- Swinging lower jaw of an automatic drum clamp: it flicks in under the rim and carries the drum.
- Datum: its pivot, with the jaw closed; "ahead" is towards the drum.
- A 12 mm shaft must turn with it, as a release lever sits on the shaft. Washers leave 33 mm of width.
- The hook's face is 38 mm ahead; the closed tip meets it. The rim rests 43 mm above the pivot.
- A flat sleeve face, 19.8 mm behind, must stop the jaw 3.2 degrees past closed and 44 degrees open.
- A ramp on the hook shuts the jaw by pushing on an edge 31 mm ahead and 43 mm up.
- A spring pulls on a 5 mm pin, 8.1 mm behind and 18.3 mm below.
- Load: 2.9 kN down on the tip, which squeezes the rim against the hook with 2.4 kN.
- Wet stores. 400 a year.

The tip takes rim edges, knocks and the ramp's rubbing, so the jaw is milled from 42CrMo4 bar and its tip hardened. It is zinc plated and baked against hydrogen.

It is 32 mm wide, which leaves 1 mm between the washers. The tip has a 7 mm land, from 31 to 38 mm ahead: the rim rests on it, and its rear edge is the one that the ramp pushes. The drum's weight and the hook's reaction combine to 3.8 kN, directed nearly at the pivot, so the jaw works mainly as a strut. On the shaft this gives 3.8 kN / (12 × 32) = 10 MPa.

Both stops are part of the outline. The heel stands 1 mm off the sleeve when closed and meets it at 3.2 degrees over; the corner at its nape meets the sleeve at 44 degrees.

An M5 thread runs from the front towards the pivot, for a screw that locks the shaft. The spring's pin has its own cross hole.

The part in OpenSCAD (millimetres):

```openscad
// Jaw, lying on its side: the origin is on the pivot's axis at one side face, x points away from the drum, y up and z across the width.

$fn = 96;

PLAY = 0.5;
SLEEVE = 60.325;
HOOK_Y = -88;
JAW_W = 32;
JAW_Y = -50;
JAW_TOP = 43;
JAW_LAND = 7;
JAW_HEEL = 24;
JAW_CENTRE = 40;
JAW_SWING = 44;
SHAFT_D = 12;
JAW_SCREW_ANGLE = 32;
ANCHOR_D = 5;
ANCHOR_NEAR = 20;
ANCHOR_ANGLE = 16;
JAW_BACK = -JAW_Y - SLEEVE / 2;
JAW_TIP = JAW_Y - HOOK_Y;
eps = 0.01;

// Where a point of the jaw lies when it is opened so far.
function swung(y, z, angle) =
    [y * cos(angle) + z * sin(angle), z * cos(angle) - y * sin(angle)];

JAW_ANCHOR = swung(0, -ANCHOR_NEAR, ANCHOR_ANGLE - JAW_CENTRE);

nape = swung(JAW_BACK, 15, -JAW_SWING);
heel = JAW_BACK - 2 * PLAY;
corners = [
    [-JAW_TIP, JAW_TOP],
    [-JAW_TIP, JAW_TOP - 2],
    [-14, -2, 15],
    [0, -JAW_HEEL, 8],
    [heel, -JAW_HEEL, 6],
    [heel, -10],
    nape,
    [JAW_LAND - JAW_TIP, JAW_TOP]
];

function xy(c) = [c[0], c[1]];
function unit(v) = v / norm(v);

// Arc of radius r that rounds the convex corner b between a and c, counterclockwise
function rounded(a, b, c, r) =
    let (
        u = unit(a - b),
        v = unit(c - b),
        half = acos(u * v) / 2,
        centre = b + unit(u + v) * r / sin(half),
        start = atan2(-u[1], -u[0]) - 90,
        turn = 180 - 2 * half,
        steps = max(2, ceil(turn * $fn / 360))
    )
    [for (i = [0 : steps])
        let (t = start + turn * i / steps)
        centre + r * [cos(t), sin(t)]];

// The outline; a third number rounds that corner
module outline() {
    n = len(corners);
    polygon([
        for (i = [0 : n - 1])
            let (c = corners[i])
            each len(c) > 2
                ? rounded(xy(corners[(i + n - 1) % n]), xy(c), xy(corners[(i + 1) % n]), c[2])
                : [c]
    ]);
}

module jaw() {
    difference() {
        linear_extrude(JAW_W) outline();

        // Shaft bore and anchor hole
        translate([0, 0, -eps])
            cylinder(d = SHAFT_D, h = JAW_W + 2 * eps);
        translate([JAW_ANCHOR[0], JAW_ANCHOR[1], -eps])
            cylinder(d = ANCHOR_D, h = JAW_W + 2 * eps);

        // Tapped hole for the screw, open into the shaft bore
        translate([0, 0, JAW_W / 2])
            rotate([0, 90, JAW_SCREW_ANGLE])
                translate([0, 0, -14])
                    cylinder(d = 5, h = 11);
    }
}

jaw();
```
